Design the cover that closes the underside of a small servo and supports its circuit board. Take the middle of the finished bottom face as datum, z up, lead end at +y. The body above ends at z 3, 20 x 40.5 mm outside with 1.2 mm walls, and has a post at each corner, which reaches in to x ±5.15 and y ±15.4. Four 2 mm screws at (±7.5, ±17.75) clamp everything from below; their heads are 3.4 mm across and 1.25 mm high and may not stand below z 0. The board is 17 mm wide, its underside lies at z 3.6, and solder tags reach down to z 2.6. A rubber lead grommet has a 7.6 x 4.6 mm collar, centred at z 4.7, against the inside of the +y wall. It sees handling and vibration indoors and out, and 100,000 are needed a year.

The cover has to do three jobs in 3.6 mm of height, so it is a glass-filled nylon moulding with a 1.2 mm floor, which stays 1.4 mm below the solder tags.

Its corners are recessed 1.3 mm, just enough to sink the 1.25 mm screw heads. That leaves 1.7 mm of solid plastic between each head and the body's post, so the screws clamp in straight compression.

A 0.9 mm lip fits inside the body's walls with 0.1 mm of play. It rises to z 3.6 and carries the board's long edges. At the lead end an 8 mm gap in the lip makes room for the grommet's collar.

At the seam the cover is 19.9 x 40.3 mm, which puts it 0.05 mm inside the body at each side and 0.1 mm at each end. That hides the lip's play at the ends, but a cover pushed fully sideways stands 0.05 mm proud. It narrows to 19.5 x 39.7 mm at the bottom, which also lets it leave the mould.

The model, in build123d:

```python
"""Bottom cover."""

from functools import cache
from math import radians, tan
from build123d import *

CASE_W, CASE_L, CORNER_R = 20, 40.5, 1.6  # the body's outside at the seam
DRAFT, SHUT_OFF = 0.5, 3
LOW_SEAM = 3
WALL = 1.2
FLOOR = 1.2
LIP, LIP_PLAY = 0.9, 0.1  # thickness of the locating lip, and its play on each side
SCREW_X, SCREW_Y = 7.5, 17.75
COVER_W, COVER_L, COVER_FACE = 19.9, 40.3, (19.5, 39.7)  # at the seam, and at the bottom face
NOTCH_X, NOTCH_Y, NOTCH_R, NOTCH_DEPTH = 5.2, 15.4, 1.8, 1.3
EDGE = 0.15
INSIDE_R = 0.4
SCREW_D = 2
BOARD_Z = 3.6
SCREW_PLACES = [(sx * SCREW_X, sy * SCREW_Y) for sy in (1, -1) for sx in (1, -1)]


def level(z):
    return Plane.XY.offset(z)


def case_outline(z, inset):
    """The case's rounded rectangle at a height, drawn in from its size at the lower seam."""
    with BuildSketch(level(z)) as outline:
        RectangleRounded(CASE_W - 2 * inset, CASE_L - 2 * inset, max(CORNER_R - inset, 0.5))
    return outline.sketch


def round_boss(x, y, z0, z1, d, draft=DRAFT):
    """A drafted boss or hole: d across at z0, narrowing toward z1."""
    far = d / 2 - abs(z1 - z0) * tan(radians(draft))
    return Solid.make_cone(d / 2, far, abs(z1 - z0), Plane((x, y, z0), x_dir=(1, 0, 0), z_dir=(0, 0, z1 - z0)))


def rounded_slot(z, length, width, radius, flare=0):
    """A rounded rectangle at a height, opened by flare all round."""
    with BuildSketch(level(z)) as outline:
        RectangleRounded(length + 2 * flare, width + 2 * flare, radius + flare)
    return outline.sketch


@cache
def make_bottom_cover():
    inset, size = WALL + LIP_PLAY, 8
    with BuildPart() as cover:
        loft([rounded_slot(0, *COVER_FACE, CORNER_R), rounded_slot(LOW_SEAM, COVER_W, COVER_L, CORNER_R)])
        fillet(cover.edges().group_by(Axis.Z)[0], EDGE)
        # Corner recesses for the screw heads
        with BuildSketch(level(NOTCH_DEPTH).reverse()):
            with GridLocations(2 * NOTCH_X + size, 2 * NOTCH_Y + size, 2, 2):
                RectangleRounded(size, size, NOTCH_R)
        extrude(amount=NOTCH_DEPTH, taper=-2, mode=Mode.SUBTRACT)
        # Lip that locates in the body and carries the board, and the hollow inside it
        with BuildSketch(level(LOW_SEAM)):
            add(case_outline(0, inset))
            with GridLocations(2 * NOTCH_X + size - 0.6, 2 * NOTCH_Y + size - 0.6, 2, 2):
                Rectangle(size, size, mode=Mode.SUBTRACT)
        extrude(amount=BOARD_Z - LOW_SEAM, taper=SHUT_OFF)
        with BuildSketch(level(FLOOR)):
            add(case_outline(0, inset + LIP))
            with GridLocations(2 * (NOTCH_X - FLOOR) + size, 2 * (NOTCH_Y - FLOOR) + size, 2, 2):
                RectangleRounded(size, size, NOTCH_R, mode=Mode.SUBTRACT)
            with Locations((0, CASE_L / 2 - WALL - 2)):
                Rectangle(2 * (NOTCH_X - FLOOR), 4)
        extrude(amount=BOARD_Z - FLOOR, taper=-1, mode=Mode.SUBTRACT)
        fillet(cover.edges().filter_by_position(Axis.Z, FLOOR - 0.01, FLOOR + 0.01), INSIDE_R)
        add([round_boss(x, y, LOW_SEAM, NOTCH_DEPTH, SCREW_D + 0.3, 1) for x, y in SCREW_PLACES], mode=Mode.SUBTRACT)
    return cover.part


result = make_bottom_cover()
```
